Hair wound round the axle is what kills these drive wheels. This plate closes the wheel's inner side, turns with it, and has to keep hair away from the axle. It also stops the tyre from creeping off sideways under 7 N.

All depths are from the wheel's outer face. The hub's rim ends at 15 and is 54.5 across outside and 50 inside there. Four hub posts, 5.3 across at their tops, end at 11 on an 18.5 radius, and take 2.6 × 8 screws with heads 4.9 across and 2.2 high. The tyre's inner ribs end at 15, its side at 17.

The gearbox stands still, with its face at 18. From it a boss 14.6 across reaches to 11.5 round the axle. A ring round the boss, 19.4 inside and 22 outside, reaches to 13.6. A pin boss 5 across, centred 16.4 from the axle, reaches to 15.8. The axle floats 0.1 each way endwise. Yearly quantity: 400,000.

Two things have to be met at once: a rim at 15 to 17, and posts at 11. That makes the plate a dish, moulded in ABS, with a 1.8 mm web resting on the posts. The screw heads end at 15, inside the dish, and pass the gearbox's pin boss 0.8 away, or 0.7 with the axle's float.

Against hair, a sleeve rises from the web's central hole. Its bore is 15.6 and its outside 18.2, so it runs between the boss and the ring with 0.6 to 0.7 mm on each side. It stops 1 mm short of the gearbox's face, and the web stays 0.8 from the ring's end. Hair has to go in round the ring and back along the boss.

The flange is 55 across and 2 thick. It covers the ends of the tyre's ribs and so holds the tyre. A spigot, 49.8 across, centres the plate in the hub's rim. Four shallow cups fit over the post tops and line up the screw holes.

The part in OpenSCAD (millimetres):

```openscad
// Side plate.

$fn = 144;

eps = 0.01;

DRAFT = 1;
PLAY = 0.1;  // gap all round between the spigot and the hub's rim
WHEEL_W = 17;
RIM_D = 55;
RIM_WALL = 2.5;
HUB_WALL = 2;
HUB_H = WHEEL_W - HUB_WALL;
HUB_BOSS_H = 11;
HUB_SCREWS = 4;
HUB_SCREW_R = 18.5;
HUB_POST_D = 5.6;
PLATE_HOLE_D = 15.6;
PLATE_SLEEVE_T = 1.3;
PLATE_CUP_H = 1;
HUB_SCREW = [2.6, 8, 4.9, 2.16];
WALL = 1.8;

function polar(radius, angle) = radius * [cos(angle), sin(angle)];

// The arc of radius r that rounds the corner p between its neighbours a and b.
function blend(a, p, b, r, steps = 16) =
    let (
        u = (a - p) / norm(a - p),
        v = (b - p) / norm(b - p),
        half = acos(u * v) / 2,
        centre = p + (u + v) / norm(u + v) * r / sin(half),
        from = p + u * r / tan(half) - centre,
        to = p + v * r / tan(half) - centre,
        start = atan2(from.y, from.x),
        turn = sign(cross(from, to)) * (180 - 2 * half)
    )
    [for (i = [0 : steps]) centre + polar(r, start + turn * i / steps)];

// A boss or a cored hole, d across at z0, that narrows toward z1; it starts eps before z0.
module peg(at, z0, z1, d, draft = DRAFT) {
    h = abs(z1 - z0);
    translate([at.x, at.y, z0])
        rotate([z1 < z0 ? 180 : 0, 0, 0])
            translate([0, 0, -eps])
                cylinder(h = h + eps, r1 = d / 2 + eps * tan(draft), r2 = d / 2 - h * tan(draft));
}

// A solid of revolution through [radius, z, blend radius] points about the z axis.
module turned(points) {
    n = len(points);
    corners = [for (p = points) [p[0], p[1]]];
    rotate_extrude()
        polygon([
            for (i = [0 : n - 1])
                each points[i][2] > 0
                    ? blend(corners[(i + n - 1) % n], corners[i], corners[(i + 1) % n], points[i][2])
                    : [corners[i]]
        ]);
}

hub_posts = [for (k = [0 : HUB_SCREWS - 1]) polar(HUB_SCREW_R, 360 * (k + 0.5) / HUB_SCREWS)];

rim = RIM_D / 2;
spigot = RIM_D / 2 - RIM_WALL - PLAY;
hole = PLATE_HOLE_D / 2;
lean = (HUB_H - HUB_BOSS_H) * tan(3);
web = HUB_BOSS_H + WALL;
sleeve = hole + PLATE_SLEEVE_T;
sleeve_lean = (WHEEL_W - web) * tan(DRAFT);

module plate() {
    difference() {
        union() {
            turned([
                [hole, HUB_BOSS_H, 0],
                [spigot - lean, HUB_BOSS_H, 1],
                [spigot, HUB_H, 0],
                [rim, HUB_H, 0],
                [rim, WHEEL_W, 0.5],
                [spigot - WALL, WHEEL_W, 1],
                [spigot - WALL - lean, web, 0.5],
                // sleeve that runs between the case's boss and its hair guard
                [sleeve, web, 0],
                [sleeve - sleeve_lean, WHEEL_W, 0],
                [hole + sleeve_lean, WHEEL_W, 0],
                [hole, web, 0]
            ]);
            // cups that clock the plate on the hub's posts
            for (post = hub_posts)
                peg(post, HUB_BOSS_H, HUB_BOSS_H - PLATE_CUP_H, HUB_POST_D + 2.2);
        }
        for (post = hub_posts) {
            peg(post, HUB_BOSS_H - PLATE_CUP_H, HUB_BOSS_H, HUB_POST_D + 0.1, 5);
            peg(post, HUB_BOSS_H, web + eps, HUB_SCREW[0] + 0.3, 0);
        }
    }
}

plate();
```
